Between the 250 V pole chambers and the 24 V magnet of a contactor, 33.4 mm wide inside, we need a frame that insulates one from the other and carries the conductors of both. Sizes run forward from the rail's face, sideways from the body's middle, and up and down from the rail's middle. Four copper strips, 8 by 2.5 mm, lie with their fronts 15 forward on lines 4 left and 8 right, starting 4.8 above and below, with 2.7 mm holes at 22.5; their terminal screws are tightened to 3.5 Nm. A carrier's two 10 by 4 mm legs slide through at mid-height on the same lines. The coil's flange, 24.4 by 20.6 by 1.2 mm, sits 28.8 forward, centred 2 right; the magnet's moving core, 12 mm wide, slides on the same line. Two brass strips, 5.2 by 1.2 mm, lie 28 forward and 13.6 left, starting 7.9 above and below, with 2.1 mm holes 10.5 and 21.4 above and below, and take 0.8 Nm from the screws of wire cages, 5.6 mm wide, 26.7 above and below. A 0.4 mm bronze leaf, which cuts off the coil, is screwed on 23.4 forward, 11.5 right and 18 below, by a foot 5 mm wide; a push rod with a 1.4 by 4.8 mm blade bends it 8.8 left, at the same height. Housing walls up to 1.4 mm thick pass into the frame 9.8 left and 2 right, from 22 above and below. Arcs burn behind the frame. Volume is 200,000 a year.

One moulding does the insulating and the carrying. Glass-filled, flame-retardant PA6 suits it: the screws' torque needs stiffness, and arcs burn close by.

A 1.2 mm deck separates poles and magnet, open at mid-height for the carrier's legs. Two ribs, 3 mm deep, stiffen its narrow waist there.

Each copper strip lies in a bed 8.2 mm wide. A single round stud can't stop a strip turning, so the bed's walls share the torque. The stud has 0.05 mm of play a side and the bed 0.1, so the stud bears first, with the bed's inner end 16.4 mm away: 3.5 Nm puts 213 N on each. That is 40 MPa across the stud's 5.3 mm², where moist glass-filled PA6 shears at some 55. If the stud gives 0.03 mm, the bed's outer end takes over: 3.5 Nm over 18 mm of straight edge is 194 N. Staked over, the stud also holds the strip in. Each brass strip has two studs 10.9 mm apart, which share 0.8 Nm as 73 N each. The webs of the coil's seat end 7.8 above and below, which clears the brass strips by 0.2 mm. At 8.1, the two left-hand webs would stand 0.09 mm into the strips' inner corners.

Four claws snap 0.5 mm over the coil's flange. They are 13.75 mm long and about 1.25 thick, so they strain 1.5 × 1.25 × 0.5 / 13.75² = 0.5%. Windows in the deck let the tool reach their catches without slides.

The model, in build123d:

```python
"""Chassis, drawn with its studs staked; staked = False gives the shape to mould.

x runs forward from 5 mm behind the rail's face, y to the right from the body's middle, z up from the rail's middle.
"""

from math import copysign, radians, sin, tan
from build123d import *

ADD = Mode.ADD
CUT = Mode.SUBTRACT
BOTH = (1, -1)
WALL = 1.2
DRAFT = 0.55
PLAY = 0.2
SLIP = 0.1
HALF = 17.9
SHOULDER = 49
INSIDE = HALF - WALL
ROOF = SHOULDER - WALL
NOTCH_Z = 34
SEAM_STEPS = [(35.2, NOTCH_Z - 0.1), (35.2, 31), (37.6, 30.8), (37.6, 29.3), (40.2, 29.1)]
SEAM_X = SEAM_STEPS[-1][0]
MID = 2
PITCH = 12
POLES = (MID - PITCH / 2, MID + PITCH / 2)
COPPER = 2.5
TIP_Z = 8
DECK, DECK_EDGE, DECK_END, DECK_WALLS, FIN_Z = 20, INSIDE - 0.35, 26.1, 42.3, 22.5
WAIST_Y, WAIST_Z, WAIST_RIB = 13.9, 19, (3, 0.95)
STRIP_X = DECK - COPPER
STRIP_W = 8
STUD_Z = 22.5
STUD_D = 2.6
APRON_PROUD = 0.4
CARRIER_T = 4
LOOP_W = 10
STACK = 12
FLANGE_X = 33.8
WINDING_X = (35, 53.5)
FLANGE = (24.4, 20.6)
CLAW_Z = 4.2
CLAW_W = (3.2, 1.7)
CLAW_GRIP = 0.5
CLAW_WINDOW = 1.4
LEVER_Y = -8.8
COIL_Y = -13.6
COIL_Z = 26.7
TAG_X = 33
TAG_T = 1.2
TAG_STUDS = (10.5, 21.4)
TAG_STUD_D = 2
COIL_CAGE = dict(width=5.6, wall=0.8, length=6.6, window=4.5, apron=3.5, thread=3, pitch=0.5, opening=3, travel=2.8, raised=1.2)
ROD_Z = -18
ROD_BLADE = (1.4, 4.8)
ROD_GUIDE_X = 41
LEAF_T = 0.4
LEAF_W = 3
LEAF_ROOT = 8
LEAF_SCREW_Y = 11.5
COIL_TIP = (2, 0.6)
LEAF_L = 19.4
LEAF_RISE = 5.5
LEAF_SWING = 3.5
LEAF_FOOT = (8, 5)
LEAF_X = TAG_X - 2 * COIL_TIP[1] - LEAF_T - LEAF_L * sin(radians(LEAF_RISE + LEAF_SWING))
ROD_X = LEAF_X + LEAF_T + (LEAF_ROOT - LEVER_Y) * tan(radians(LEAF_RISE))
PILOT = 1.8


def span(middle, size):
    return middle - size / 2, middle + size / 2


TAG_Z = (COIL_Z - COIL_CAGE["length"] / 2 - SLIP, COIL_Z + COIL_CAGE["length"] / 2 + APRON_PROUD)


def facing(x, y=0, z=0):
    """The sketch plane at x[0] that looks toward x[1]."""
    return Plane((x[0], y, z), x_dir=(0, 1, 0), z_dir=(x[1] - x[0], 0, 0))


def block(x, y, z, mode=ADD, draft=0):
    """A rib or pocket that narrows from x[0] to x[1]."""
    with BuildSketch(facing(x, sum(y) / 2, sum(z) / 2)) as sketch:
        Rectangle(abs(y[1] - y[0]), abs(z[1] - z[0]))
    return extrude(sketch.sketch, abs(x[1] - x[0]), taper=draft, mode=mode)


def peg(x, y, z, d, mode=ADD, draft=0):
    """A peg or hole that narrows from x[0] to x[1]."""
    with BuildSketch(facing(x, y, z)) as sketch:
        Circle(d / 2)
    return extrude(sketch.sketch, abs(x[1] - x[0]), taper=draft, mode=mode)


def stud(x, y, z, d, staked):
    """A stud through a strip from x[0] to x[1], as moulded or with its end melted down to a head."""
    spread = 1.7 if staked else 1
    peg(x, y, z, d)
    peg((x[1], x[1] + copysign(1.5 * d / spread**2, x[1] - x[0])), y, z, spread * d, draft=0 if staked else DRAFT)


staked = True

face, edge, lane = DECK + WALL, DECK_EDGE, MID - PITCH - 0.85
with BuildPart() as chassis:
    # The deck, with two ribs that stiffen its waist and lap the base's outer pole walls
    block((DECK, face), span(MID, 2 * WAIST_Y), span(0, 2 * DECK_END))
    for side in BOTH:
        y = MID + side * WAIST_Y
        block((DECK, DECK - WAIST_RIB[0]), (y, y - side * WAIST_RIB[1]), (-WAIST_Z, WAIST_Z))
    for s in BOTH:
        # End wall, slotted for the walls beside the poles
        block((DECK, face), (-edge, edge), (s * WAIST_Z, s * DECK_END))
        block((face, DECK_WALLS), (MID - PITCH, edge), (s * (DECK_END - 1.4), s * DECK_END), draft=DRAFT)
        for y in POLES:
            block((face, SEAM_X), span(y, WALL), (s * FIN_Z, s * (DECK_END - 0.5)), draft=DRAFT)
        for y in (MID - PITCH, MID):
            block((DECK_WALLS, DECK - 1), span(y, 2), (s * (FIN_Z - 0.6), s * NOTCH_Z), CUT, DRAFT)

        # Coil terminal: the strip's seats and studs, the cage's rest and guides, and the wire mouth
        mouth, rest = NOTCH_Z - 0.3, TAG_X - COIL_CAGE["opening"]
        block((DECK, face), (-edge, lane), (s * WAIST_Z, s * mouth))
        for z, y in zip(TAG_STUDS, (MID - STACK / 2 - 1, lane)):
            block((DECK, face), (-edge, y), span(s * z, 2.6))
            block((face, TAG_X), (-edge, y), span(s * z, 2.6), draft=DRAFT)
            stud((TAG_X, TAG_X + TAG_T), COIL_Y, s * z, TAG_STUD_D, staked)
        block((face, rest - COIL_CAGE["wall"]), span(COIL_Y, WALL), (s * TAG_STUDS[1], s * (COIL_Z + 1)), draft=DRAFT)
        block((face, SEAM_STEPS[0][0]), (-edge, lane), (s * (mouth - 1.8), s * mouth), draft=DRAFT)
        for y in (-edge, lane - WALL):
            block((face, SEAM_STEPS[0][0]), (y, y + WALL), (s * (TAG_Z[1] + SLIP), s * mouth), draft=DRAFT)
        block((SEAM_X, rest), span(COIL_Y, 3.2), span(s * mouth, 5), CUT, DRAFT)

        for side in BOTH:
            # Corner posts, which guide the moving core and carry the bobbin
            y = MID + side * (STACK / 2 + 0.4)
            block((face, WINDING_X[0]), (y, y + side * 1.3), (s * 5, s * 13), draft=DRAFT)
            block((face, WINDING_X[0]), (y, MID + side * 13.7), (s * 6.8, s * 7.8), draft=DRAFT)  # clears the coil strips
        # Beds and studs of the fixed contacts, which take the screws' torque
        for y in POLES:
            block((DECK, STRIP_X + PLAY), span(y, STRIP_W + 2.3), (s * (CARRIER_T / 2 + 0.6), s * DECK_END))
            block((DECK, STRIP_X), span(y, STRIP_W + PLAY), (s * (TIP_Z - 3.4), s * DECK_END), CUT)
            stud((DECK, STRIP_X), y, s * STUD_Z, STUD_D, staked)
    # The bobbin's seat has a lead-in, and four claws snap over its flange
    block((FLANGE_X, WINDING_X[0]), span(MID, FLANGE[0] + PLAY), span(0, FLANGE[1] + PLAY), CUT, -20)
    for s, side in [(s, side) for s in BOTH for side in BOTH]:
        y, z, catch = MID + side * (FLANGE[0] / 2 + SLIP), s * CLAW_Z, WINDING_X[0] - 0.05
        with BuildSketch(facing((face, ROOF), y + side * 0.6, z)) as root:
            Rectangle(1.6, CLAW_W[0])
        with BuildSketch(facing((catch + 0.5, ROOF), y + side * 0.6, z)) as tip:
            Rectangle(1.3, CLAW_W[1])
        loft([root.sketch, tip.sketch])
        with BuildSketch(Plane((catch, y, z))):
            reach = -side * (SLIP + CLAW_GRIP)
            Polygon((0, side * WALL), (0, reach), (0.5, reach), (2.5, side * 0.4), (2.5, side * WALL), align=None)
        extrude(amount=(CLAW_W[1] - SLIP) / 2, both=True)
        block((STRIP_X, catch), (y - side * CLAW_WINDOW, y + side * 0.18), span(z, CLAW_W[0] + 0.15), CUT, DRAFT)
    # The push rod's guide, through which the leaf passes
    block((face, ROD_GUIDE_X), span(LEVER_Y, 4), span(ROD_Z, 7.4), draft=DRAFT)
    block((face, TAG_X), span(lane, 2), span(0.4 - TAG_STUDS[1], WALL), draft=DRAFT)
    block((ROD_GUIDE_X, face), span(LEVER_Y, 5), span(ROD_Z, LEAF_W + 0.6), CUT, DRAFT)
    block((ROD_GUIDE_X, ROD_X), span(LEVER_Y, ROD_BLADE[0] + 0.4), span(ROD_Z, ROD_BLADE[1] + 0.4), CUT, DRAFT)
    for y in POLES:
        block((DECK, face), span(y, LOOP_W + 2 * PLAY), span(0, CARRIER_T + 2 * PLAY), CUT)
    # The leaf's boss, with a fence against turning
    peg((face, LEAF_X), LEAF_SCREW_Y, ROD_Z, 5, draft=DRAFT)
    peg((LEAF_X, face), LEAF_SCREW_Y, ROD_Z, PILOT, CUT)
    fence = ROD_Z - LEAF_FOOT[1] / 2
    block((face, LEAF_X + 1), span(LEAF_SCREW_Y + 1, 5), (fence - WALL, fence), draft=DRAFT)
    block((face, LEAF_X), span(LEAF_SCREW_Y, 2.6), span(fence, 1.6), draft=DRAFT)

result = chassis.part
```
